A linear module's frame has a 27 mm slot along its top, which must stay closed against dust and chips while a carriage runs through it.
- Bed: 36.6 mm wide and 0.4 mm deep over the slot, 500 mm long, with two magnet strips let into it.
- The part stands still, clamped at both ends. Keep 0.5 mm from each end of the frame.
- Deflectors in the carriage lift it by 7.7 mm and lay it down again, each through one S of 45 mm radius with 23.5° arcs and a 0.5 mm straight between them.
- A felt wipes its top.
- Duty: 800 km in strokes of 160 mm, about five million.
- Air at 5 to 45 °C, no coolant.
- Yearly need: 1,500.

The magnets decide the material: the strip must be ferromagnetic and rust-resistant, so it is ferritic stainless 430. It is slit, cut to length, and its edges are rounded and polished so that they don't cut the deflectors.

At 36 mm wide it has 0.3 mm of play on each side of its bed and covers the slot by 4.5 mm on each side. Thickness sets the bending stress. At 0.1 mm and 45 mm radius it is 220 GPa x 0.05/45, about 240 MPa; at 0.2 mm it would double. Hard rolling to a yield strength of at least 600 MPa keeps the wave elastic, so the strip lies flat again behind the carriage. Five million strokes at that stress still call for a fatigue test.

The ends are 499 mm apart. The two S-bends take up 2.1 mm more, so the blank is 501.1 mm long.

The model, in build123d:

```python
"""Sealing strip. Flat spring strip, drawn with the elastic wave that the carriage lifts in it.

x runs along the frame from the carriage's middle, here 234 mm from the frame's one end; z is up from the frame's underside, with the bed at 70.
"""

import math
from build123d import *

FRAME_L = 500
STRIP_Z = 70
CARRIAGE_X = 234
CARRIAGE_L = 217
STRIP_W = 36
STRIP_T, STRIP_R, STRIP_ANGLE, STRIP_FLAT, STRIP_END_GAP = 0.1, 45, 23.5, 0.5, 0.5  # its wave through the carriage bends it to 240 MPa
STRIP_LIFT = 2 * STRIP_R * (1 - math.cos(math.radians(STRIP_ANGLE))) + STRIP_FLAT * math.sin(math.radians(STRIP_ANGLE))
STRIP_RUN = 2 * STRIP_R * math.sin(math.radians(STRIP_ANGLE)) + STRIP_FLAT * math.cos(math.radians(STRIP_ANGLE))
CAP_L = 25
CAP_WALL = 2.2
WAVE_FOOT = CAP_L - CAP_WALL  # from the carriage's end face; the crest lies inside its channel
WAVE_CREST = WAVE_FOOT - STRIP_RUN


def strip_wave(rise):
    """One S of the strip's path from its crest outward, so far above the strip's middle."""
    crest = STRIP_Z + STRIP_T / 2 + STRIP_LIFT + rise
    with BuildLine() as wave:
        upper = JernArc((WAVE_CREST, crest), (1, 0), STRIP_R + rise, -STRIP_ANGLE)
        slope = PolarLine(upper @ 1, STRIP_FLAT, -STRIP_ANGLE)
        JernArc(slope @ 1, slope % 1, STRIP_R - rise, STRIP_ANGLE)
    return wave.wire()


start, end = STRIP_END_GAP - CARRIAGE_X, FRAME_L - STRIP_END_GAP - CARRIAGE_X
crest, foot = CARRIAGE_L / 2 + WAVE_CREST, CARRIAGE_L / 2 + WAVE_FOOT
with BuildPart() as strip:
    with BuildSketch(Plane.XZ):
        with BuildLine():
            for z in (STRIP_Z, STRIP_Z + STRIP_T):
                wave = strip_wave(z - STRIP_Z - STRIP_T / 2).translate((CARRIAGE_L / 2, 0))
                add([wave, wave.mirror(Plane.YZ)])
                Line((start, z), (-foot, z))
                Line((-crest, z + STRIP_LIFT), (crest, z + STRIP_LIFT))
                Line((foot, z), (end, z))
            for x in (start, end):
                Line((x, STRIP_Z), (x, STRIP_Z + STRIP_T))
        make_face()
    extrude(amount=STRIP_W / 2, both=True)

result = strip.part
```
